Some control rods on a helicopter must run clear of the lever that moves them, so the rod end's ball has to stand off the lever's face. The ball's flat, 5.6 mm across, must lie 11 mm from that face, and its middle 5 mm further. An M4 screw passes through ball and spacer into the lever, whose end is 10 mm wide. Two of an aircraft's posts stand instead on the grip of a tail blade, on a flat 9.2 mm wide. The eye round the ball must be free to tilt; it is 14 mm across and 4.5 mm wide, on a 9.5 mm ball. The hardest-worked place sees 154 N across the screw, reversing. Five go into each aircraft, or 500 a year.

The side load acts 16 mm above the lever, so the foot has to resist 154 × 16 = 2.5 N m without rocking. It is 8 mm across, inside the lever's 10 mm and the grip's 9.2 mm. With a 4.1 mm hole, a foot of that size stays closed on its whole face once the screw clamps with about 2 kN.

Toward the ball the post narrows to 5.6 mm, the width of the ball's own flat, so the eye can tilt past it. A straight 8 mm spacer would clear it too: the ball's own neck stops the eye at about 26°, and such a spacer would do so only at about 31°.

That neck has only 11.4 mm² of metal. There 2 kN presses with 175 MPa, and the side load adds up to 88 MPa at the edge. Together that is 263 MPa and would pass the yield of 6061-T6, about 240 MPa, unless the screw inside took part of the bending. A set torque alone wouldn't save a post of that alloy: the clamp scatters by about a quarter either way, so a screw that is sure of 2 kN may reach 3.3 kN, which by itself presses with about 290 MPa.

So in 6061-T6 the post would be too weak. A thicker neck would not be enough, as the ball's small flat would still press that hard on the alloy. The post is therefore made of 42CrMo4, hardened and tempered to a yield of at least 750 MPa. Its neck sees about 380 MPa at worst, about half of that. It weighs 2.2 g, where the alloy would weigh 0.7 g. The screw must still be tightened to a set torque and no further, and the joint still has to be tested.

It is turned from bar that is bought hardened and tempered, drilled and parted off in one chucking, then blackened and oiled against rust.

CAD program (CadQuery, mm):

```python
"""Ball post, of 42CrMo4 hardened and tempered to a yield of at least 750 MPa."""

import cadquery as cq

BALL_POST = 11


def turn(profile):
    """Revolves a profile of (diameter, place along the axis)."""
    return (
        cq.Workplane("XZ")
        .polyline([(d / 2, s) for d, s in profile])
        .close()
        .revolve(360, (0, 0), (0, 1))
    )


def make_ball_post():
    return turn([(4.1, 0), (8, 0), (8, 3), (5.6, BALL_POST - 2), (5.6, BALL_POST), (4.1, BALL_POST)])


result = make_ball_post()
```
